Most of the electrics of a bench robot, about 3 kg, are wired on one tray outside the machine. The tray then goes up into the base from below, between foot flanges 390 mm apart, and stands on 8 mm spacers above the bottom panel, held by M4 screws from beneath. With x from the machine's centre and y from the front edge of its deck, 78 mm behind the lip of its console, the fixing points are:
spacers at x ±175, y 30, 235, 440;
power supply, threaded M4, at x ±25, y 57 and 207;
circuit board on M3 standoffs at x 80 and 170, y 62 and 212, and at (98, 137) and (148, 137);
four drive boxes at x -150, -65, 50, 140, y 252 and 364;
terminal rail at x -125, y 53 and 221;
mains filter at x -102 and -38, y 425;
earth screws at (-155, 390), (-135, 382), (115, 382);
cable clips at (-3, 290), (-3, 355).
Boxes, rail, filter, earths and clips take M4 screws from above. 300 a year.

A flat plate is enough here, because six spacers carry 5.5 kg between them, the plate's own 2.5 kg included. It is laser-cut from 2 mm DC01, 370 x 430 mm with 5 mm corners, which leaves 10 mm on each side as it rises between the flanges.

Two millimetres of steel is too thin for a good M4 thread. Wherever a screw comes from above, the plate has a 5.4 mm hole for a pressed-in clinch nut, so one fitter can mount the boxes without holding nuts underneath. The six spacer points take the same nuts, pressed in from the top, for the screws that come up through the bottom panel. Nut bodies and screw heads under the plate have the 8 mm of the spacers to themselves.

The power supply has its own threads, so it gets plain 4.5 mm holes, and the board's standoffs get 3.4 mm ones. The finish is zinc, not paint, so that the earth screws find bare metal.

The part in CadQuery (millimetres):

```python
"""Tray."""

import cadquery as cq

TRAY = (370, 430)
TRAY_Y = 235
TRAY_T = 2
TRAY_FIX = [(x, y) for x in (-175, 175) for y in (30, 235, 440)]
SUPPLY_AT, SUPPLY_HOLES = (0, 132), [(x, y) for x in (-75, 75) for y in (-25, 25)]
BOX_X, BOX_Y, BOX_HOLES = {"X": -65, "Y": 50, "Z": 140, "tool": -150}, 308, [(0, -56), (0, 56)]
MAINS_FILTER_AT, MAINS_FILTER_HOLES, MAINS_CLIPS = (-70, 425), [(0, -32), (0, 32)], [(-3, 355), (-3, 290)]
BOARD_AT = (125, 137)
BOARD_HOLES = [(x, y) for x in (-75, 75) for y in (-45, 45)] + [(0, -23), (0, 27)]
DIN_AT = (-125, 137)
DIN_HOLES = [(-84, 0), (84, 0)]
TRAY_EARTHS = [(-155, 390), (-135, 382), (115, 382)]
BOXES_AT = [(x, BOX_Y) for x in BOX_X.values()]
CLEARANCE = {3: 3.4, 4: 4.5, 5: 5.5, 6: 6.6}
CLINCH = {3: (4.2, 6.3, 1.5), 4: (5.4, 7.9, 2)}  # self-clinching nuts: hole, body, height


def around(at, pattern):
    return [(at[0] + x, at[1] + y) for x, y in pattern]


def crosswise(pattern):
    """The holes of a unit that is given a quarter turn."""
    return [(-y, x) for x, y in pattern]


TRAY_NUTS = (
    [p for at in BOXES_AT for p in around(at, BOX_HOLES)]
    + around(DIN_AT, crosswise(DIN_HOLES))
    + around(MAINS_FILTER_AT, crosswise(MAINS_FILTER_HOLES))
    + TRAY_EARTHS
    + MAINS_CLIPS
)

tray = (
    cq.Workplane("XY", origin=(0, TRAY_Y, 0))
    .box(*TRAY, TRAY_T, centered=(True, True, False))
    .edges("|Z")
    .fillet(5)
    .faces(">Z")
    .workplane(origin=(0, 0, 0))
    .pushPoints(around(SUPPLY_AT, crosswise(SUPPLY_HOLES)))
    .hole(CLEARANCE[4])
    .pushPoints(around(BOARD_AT, crosswise(BOARD_HOLES)))
    .hole(CLEARANCE[3])
    .pushPoints(TRAY_NUTS + TRAY_FIX)
    .hole(CLINCH[4][0])
)

result = tray
```
